One of the beams of a gantry's moving bridge, five a year. Measured from its middle, it rests on end plates at x = ±605 mm, each with two M8 threads 36 mm apart. A lift hangs from it with about 325 N. The lift's housing lies below the beam and its cover plate above, 60 mm apart, and M8 bolts pass through at x = ±150 and ±275, 19 mm ahead of the centre line. On top stand an air receiver with M8 threads at x = 375 and 455, a box with M5 screws at x = -488 and -352, and a mast with M5 screws at x = 215 and 255, 12 mm behind the centre line. The beam may sag 0.5 mm.

The gap between housing and plate sets the height at 60 mm, and the beam rides on a moving axis, so I choose square aluminium tube, 60 x 60 x 4 mm. With 325 N in the middle of 1,210 mm it sags about 0.4 mm.

The tube is sawn to 1,280 mm and drilled in a jig. At the end plates each M8 head drops through a 14 mm hole in the top wall and clamps only the bottom wall, so the tube isn't squeezed. The receiver's two screws do the same from below.

The lift's bolts do clamp the full height. Their holes are 12.2 mm, wide enough for steel sleeves that take the clamping force. Box and mast get M5 rivet nuts, set in 7 mm holes with a small chamfer so that their heads lie flush. The tube is anodised.

The model, in OpenSCAD:

```openscad
// Rear bridge tube.

$fn = 96;

HALF = 630;
TUBE_W = 50;
POST_X = HALF - TUBE_W / 2;
BRIDGE_TUBE = 60;
BRIDGE_WALL = 4;
BRIDGE_HALF = 640;
BRIDGE_BOLTS = 36;
BRIDGE_Y = [510, 710, 870];
TANK_AT = [415, 665, 2400];
TANK_BOLTS = 80;
JUNCTION_X = -420;
JUNCTION_PITCH = 136;
LIFT_Y = 790;
TIE_X = [-275, -150, 150, 275];
TIE_Y = 61;
MAST_SCREWS = [for (x = [215, 255]) [x, BRIDGE_Y[2] + 12]];
CLEAR = 9;  // M8 clearance
HEAD = 14;  // M8 counterbore
// rivet nuts in thin walls, and sleeves round bolts through tubes
RIVET_HOLE = 7;
SLEEVE_D = 12;
LEAD_IN = 0.5;
SIDES = [-1, 1];
eps = 0.01;

function pair(pitch, middle = 0) = [middle - pitch / 2, middle + pitch / 2];

// Cutters start at z = 0 and go down.
module hole(d, depth) {
    translate([0, 0, -depth - eps])
        cylinder(d = d, h = depth + 2 * eps);
}

module counterbored(depth, sink) {
    hole(CLEAR, depth);
    hole(HEAD, sink);
}

// Bored seat with a lead-in.
module seat(d, depth) {
    hole(d, depth);
    translate([0, 0, -LEAD_IN])
        cylinder(r1 = d / 2, r2 = d / 2 + LEAD_IN + eps, h = LEAD_IN + eps);
}

module rounded_rectangle(w, h, r) {
    offset(r = r)
        square([w - 2 * r, h - 2 * r], center = true);
}

// Rectangular hollow section along x, 2 mm radius inside.
module tube(w, h, wall, span) {
    translate([span[0], 0, 0])
        rotate([90, 0, 90])
            linear_extrude(span[1] - span[0])
                difference() {
                    rounded_rectangle(w, h, wall + 2);
                    rounded_rectangle(w - 2 * wall, h - 2 * wall, 2);
                }
}

lift = -1;
taps = concat(
    [for (x = pair(JUNCTION_PITCH, JUNCTION_X)) [x, 0]],
    [for (p = MAST_SCREWS) [p[0], p[1] - BRIDGE_Y[2]]]
);
top = BRIDGE_TUBE / 2;

difference() {
    tube(BRIDGE_TUBE, BRIDGE_TUBE, BRIDGE_WALL, [-BRIDGE_HALF, BRIDGE_HALF]);

    // post bolts, heads in the top wall
    for (s = SIDES, x = pair(BRIDGE_BOLTS, s * POST_X))
        translate([x, 0, top])
            counterbored(BRIDGE_TUBE, BRIDGE_WALL);

    // tank bolts, heads in the bottom wall
    for (x = pair(TANK_BOLTS, TANK_AT[0]))
        translate([x, 0, -top])
            mirror([0, 0, 1])
                counterbored(BRIDGE_TUBE, BRIDGE_WALL);

    // sleeves for the lift ties
    for (x = TIE_X)
        translate([x, lift * (LIFT_Y - BRIDGE_Y[1] - TIE_Y), top])
            hole(SLEEVE_D + 0.2, BRIDGE_TUBE);

    // For rivet nuts, whose small heads lie flush in the chamfer.
    for (p = taps)
        translate([p[0], p[1], top])
            seat(RIVET_HOLE, BRIDGE_WALL);
}
```
